Design the beam under the guide rail of a small carriage on a training station.

The rail is 320 long with a foot 15 wide. M4 screws go down through it at 130 and 150 mm either side of its middle, through the beam, and into nuts below. End brackets carry the beam from 114 mm outwards on each side; the rail's foot lies 20 above them.

Two limit switches hang on the beam's front. Their plates take M3 screws at -111, -75, 93 and 129 from the middle, 10 below the rail's foot, and the fitter must be able to shift them lengthwise. Behind the beam, the belt drive's moving parts begin 18.5 from the rail's centre line.

A student may lean on the carriage with 100 N at mid-span. Hands reach the beam's ends. We build 150 a year, without special tooling.

The switches have to shift lengthwise, which calls for a T-slot, so the beam is a stock 30 x 20 slot profile in 6063-T6, sawn to the rail's 320 mm. It has one slot in the front and one in the rear, at mid-height: exactly the 10 mm the switch plates ask for. The top stays plain, so the rail's foot is supported over its whole width.

Four 4.5 mm holes run straight down the middle for the rail screws. They are the only drilling.

At 30 mm wide, the rear face lies 15 from the centre line, 3.5 clear of the belt drive.

Leaning on the middle gives 100 x 260 / 4 = 6,500 N mm between the inner screws. Counting only the 2 mm top and bottom skins (I about 9,700 mm⁴), that is 7 MPa and 0.05 mm of sag.

The ends stay open, so their sawn edges are deburred.

The part in CadQuery (millimetres):

```python
"""Beam. It lies along z, with +y up and +x to the rear; the origin is the middle of the beam, 10 below the rail's foot."""

import math
import cadquery as cq

SIDES = (-1, 1)
CLEARANCE = {3: 3.4, 4: 4.5, 5: 5.5}
SLOT_BEAM = [(4.2, 0, 0.5), (4.2, 1.8), (7, 1.8, 0.5), (7, 6.2, 0.5)]
CELL = 20
SUPPORT_X = 140
BEAM_L = 320
BEAM_W = 30
BEAM_H = 20
RAIL_HOLES = (SUPPORT_X - CELL / 2, SUPPORT_X + CELL / 2)


def mirrored(half):
    """A whole outline from its right half."""
    return half + [(-c[0], *c[1:]) for c in reversed(half)]


def prism(quarter):
    """A bar of the beam's length, from the upper right quarter of its outline: corners (x, y) or (x, y, radius)."""
    corners = mirrored([(c[0], -c[1], *c[2:]) for c in quarter[::-1]] + quarter)
    body = (
        cq.Workplane("XY", origin=(0, 0, -BEAM_L / 2))
        .polyline([c[:2] for c in corners])
        .close()
        .extrude(BEAM_L)
    )
    for radius in sorted({c[2] for c in corners if len(c) > 2}):
        places = [c[:2] for c in corners if c[2:] == (radius,)]
        body = (
            body.edges("|Z")
            .filter(lambda e: any(math.dist(p, e.Center().toTuple()[:2]) < 1e-6 for p in places))
            .fillet(radius)
        )
    return body


# The outline of a T-slot profile
slotted = [(BEAM_W / 2 - v, u, *r) for u, v, *r in SLOT_BEAM[::-1]] + [(BEAM_W / 2, BEAM_H / 2, 1)]

# A chamber between the two slots, from its upper right quarter
void = [(5.5, 1, 0.4), (7, 2), (7, 8, 0.8), (5.4, 8), (5, 6, 0.4), (3.8, 6, 0.4), (3.4, 8)]

bores = (
    cq.Workplane("XZ", origin=(0, BEAM_H, 0))
    .pushPoints([(0, side * x) for side in SIDES for x in RAIL_HOLES])
    .circle(CLEARANCE[4] / 2)
    .extrude(2 * BEAM_H)
)

result = prism(slotted).cut(prism(void)).cut(bores)
```
